This part turns the movement of a depth nut into feed of a plane's blade. Take its pivot as the datum: a 3 mm steel pin across a 6.5 mm wide gap in a casting. The gap's walls end 6 mm straight below the pin and slope down ahead of it, to about 9 mm within the part's swing.

The nut's axis is horizontal and 23.3 mm straight below the pin. The nut has a 10 mm neck between two 16 mm collars 7 mm apart, and travels 5.2 mm each way. The blade assembly lies at 45 degrees, above and ahead of the pin. In it is a window 4 mm long up the slope and 12 mm wide, with 1 mm corner radii, centred 13.5 mm from the pin, square to the slope. The window shifts sideways by 2 mm each way. It must move 3 mm each way along the slope.

Normal force at the nut is up to 300 N. A user forcing the nut against its stop puts about 600 N there. Lost motion is felt directly. We need 20,000 a year.

The two arms are set by the neighbours: 5.2 × 13.5 / 23.3 = 3.0 mm of feed. Both ends swing about 13 degrees each way, so I make them round, to roll in their slots without jamming. The fork's ends are 6.85 mm across in the 7 mm groove, and the tip 3.85 mm in the 4 mm window.

The tip is 4.5 mm wide, which leaves room for the window's 2 mm side shift. The fork straddles the 10 mm neck with an 11 mm gap and is 18 mm wide overall. Above it the body narrows to 6 mm to enter the casting's gap.

That narrow neck is the weak place. Forced with 600 N, it sees about 500 MPa in bending, and mild steel would yield. I choose 42CrMo4, hardened and tempered.

The shape changes width in two directions, so it is investment cast, then drilled 3.1 mm for the pin. The cast ends decide the play, so their size needs watching.

The model, in FreeCAD:

```python
"""Yoke."""

import math

import FreeCAD as App
import Part
from FreeCAD import Vector

BED_ANGLE = 45

BREAKER_T = 2
YOKE_V, YOKE_LEVEL, YOKE_T, HUB_R = 102, -12.5, 6, 4.5
YOKE_BORE = 3.1
FORK_R, FORK_T, FORK_BALL, TIP_T, TIP_BALL = 9, 2.8, 6.85, 4.5, 3.85
STUD_Z = 40
COLLAR_D = 16
GROOVE_D = 10
YOKE_Z = YOKE_V * math.sin(math.radians(BED_ANGLE)) + YOKE_LEVEL * math.cos(math.radians(BED_ANGLE))
TIP_ARM, FORK_ARM = BREAKER_T / 2 - YOKE_LEVEL, YOKE_Z - STUD_Z

X = Vector(1, 0, 0)


def both_sides(half):
    return half + [(-a, b) for a, b in reversed(half)]


def prism(points, direction):
    return Part.Face(Part.makePolygon(points + points[:1])).extrude(direction)


def fillet_at(shape, z, radius):
    edges = [e for e in shape.Edges if abs(e.CenterOfMass.y) < 1 and abs(e.CenterOfMass.z - z) < 0.1]
    return shape.makeFillet(radius, edges)


def yoke_blank():
    tip, ball = TIP_BALL / 2, FORK_BALL / 2
    width = 2 * FORK_R
    hub = Part.makeCylinder(HUB_R, width, Vector(FORK_R, 0, 0), -X)
    # tip
    tip_profile = [(-3, 0), (3, 0), (1.5, TIP_ARM), (-1.5, TIP_ARM)]
    tip_arm = prism([Vector(-FORK_R, y, z) for y, z in tip_profile], X * width)
    tip_arm = tip_arm.fuse(Part.makeCylinder(tip, width, Vector(FORK_R, 0, TIP_ARM), -X))
    tip_arm = tip_arm.rotated(Vector(0, 0, 0), X, BED_ANGLE)

    fork_profile = both_sides([(4, 0), (FORK_T / 2, COLLAR_D / 2 + 1 - FORK_ARM), (FORK_T / 2, -FORK_ARM)])
    fork_arm = prism([Vector(-FORK_R, y, z) for y, z in fork_profile], X * width)
    fork_arm = fork_arm.fuse(Part.makeCylinder(ball, width, Vector(-FORK_R, 0, -FORK_ARM), X))

    # the fork straddles the nut's neck
    neck_z, shoulder_z = FORK_R + 2 - FORK_ARM, FORK_R - 3 - FORK_ARM
    front_profile = both_sides(
        [
            (TIP_T / 2, TIP_ARM),
            (TIP_T / 2, HUB_R + 2),
            (YOKE_T / 2, HUB_R + 0.5),
            (YOKE_T / 2, neck_z),
            (FORK_R, shoulder_z),
            (FORK_R, -FORK_ARM - ball),
        ]
    )
    front = prism([Vector(x, -TIP_ARM, z) for x, z in front_profile], Vector(0, 2 * TIP_ARM, 0))
    front = fillet_at(front, neck_z, 2)
    front = fillet_at(front, shoulder_z, 6)

    slot_r, slot_y = (GROOVE_D + 1) / 2, -TIP_ARM - 1
    left = Vector(-slot_r, slot_y, -FORK_ARM)
    right = Vector(slot_r, slot_y, -FORK_ARM)
    down = Vector(0, 0, -10)
    arc = Part.Arc(left, Vector(0, slot_y, slot_r - FORK_ARM), right).toShape()
    sides = Part.makePolygon([right, right + down, left + down, left])
    slot = Part.Face(Part.Wire([arc] + sides.Edges)).extrude(Vector(0, -2 * slot_y, 0))

    return hub.multiFuse([tip_arm, fork_arm]).removeSplitter().common(front.cut(slot))


bore = Part.makeCylinder(YOKE_BORE / 2, 2 * FORK_R, Vector(-FORK_R, 0, 0), X)

result = yoke_blank().cut(bore).removeSplitter()
Part.show(result)
```
